Two gearbox plates must be held 20 mm apart at their top edges. They are 1.2 and 1.5 mm thick, with a 3.9 mm hole in each at every post. M2.5 × 5 screws with 5.3 mm heads come from outside and clamp the plates to the post.

Other screws at the bottom locate the plates, so their holes may be slightly out of line and the post must not force them. It should stay in place by itself while the screws are started. At the tightest spot a gear's teeth pass 3.1 mm from the post's centreline. The load is screw clamping only. The box is used dry, and we need 80,000 posts a year.

Nothing but clamping loads this post, so free-cutting brass rod is enough, turned and tapped at both ends. The 4.8 mm body leaves about 0.7 mm to the passing teeth and still gives a shoulder round each 3.9 mm hole. The shoulders are 20 mm apart and set the spacing.

A 3.7 mm spigot at each end holds the post while the screws are started. Its 0.2 mm of play lets the plates keep the position that their own screws give them. The spigots are 1 mm long, shorter than either plate is thick, so the screw head clamps the sheet and never bottoms on the post.

A screw enters at most 4.8 mm from the spigot's end. The thread is 6 mm deep and the drilled hole 7.5 mm, which leaves solid metal in the middle.

CAD program (FreeCAD, mm):

```python
"""Post."""

import math
import FreeCAD as App
import Part
from FreeCAD import Vector

EDGE = 0.15  # broken edge
SPAN = 20  # between the plates of one unit
POST_D = 4.8
SCREW_D = 2.5
SCREW_PITCH = 0.45
PILOT_HOLE, PILOT_PLAY, PILOT_L = 3.9, 0.2, 1  # loose spigots hold a post for its screws; the posts only space the plates
POST_THREAD, POST_DRILLED, POST_MOUTH = 6, 7.5, 0.1


def taper(length, angle):
    return length * math.tan(math.radians(angle))


def tapped_hole(d, pitch, tapped, drilled, mouth):
    """A blind tapped hole from z = 0 downward, with its countersink and the drill's point."""
    core = (d - pitch) / 2
    point = taper(core, 31)
    countersink = Part.makeCone(d / 2, d / 2 + mouth, mouth, Vector(0, 0, -mouth))
    thread = Part.makeCylinder(d / 2, tapped - mouth, Vector(0, 0, -tapped))
    drill = Part.makeCylinder(core, drilled - tapped, Vector(0, 0, -drilled))
    tip = Part.makeCone(0, core, point, Vector(0, 0, -drilled - point))
    return countersink.multiFuse([thread, drill, tip]).removeSplitter()


post = Part.makeCylinder((PILOT_HOLE - PILOT_PLAY) / 2, SPAN + 2 * PILOT_L, Vector(0, 0, -PILOT_L))
post = post.makeChamfer(EDGE, [e for e in post.Edges if isinstance(e.Curve, Part.Circle)])
post = post.fuse(Part.makeCylinder(POST_D / 2, SPAN)).removeSplitter()

hole = tapped_hole(SCREW_D, SCREW_PITCH, POST_THREAD, POST_DRILLED, POST_MOUTH)
top_hole = hole.translated(Vector(0, 0, SPAN + PILOT_L))
bottom_hole = hole.rotated(Vector(0, 0, 0), Vector(1, 0, 0), 180).translated(Vector(0, 0, -PILOT_L))
post = post.cut(top_hole).cut(bottom_hole)

result = post
Part.show(result)
```
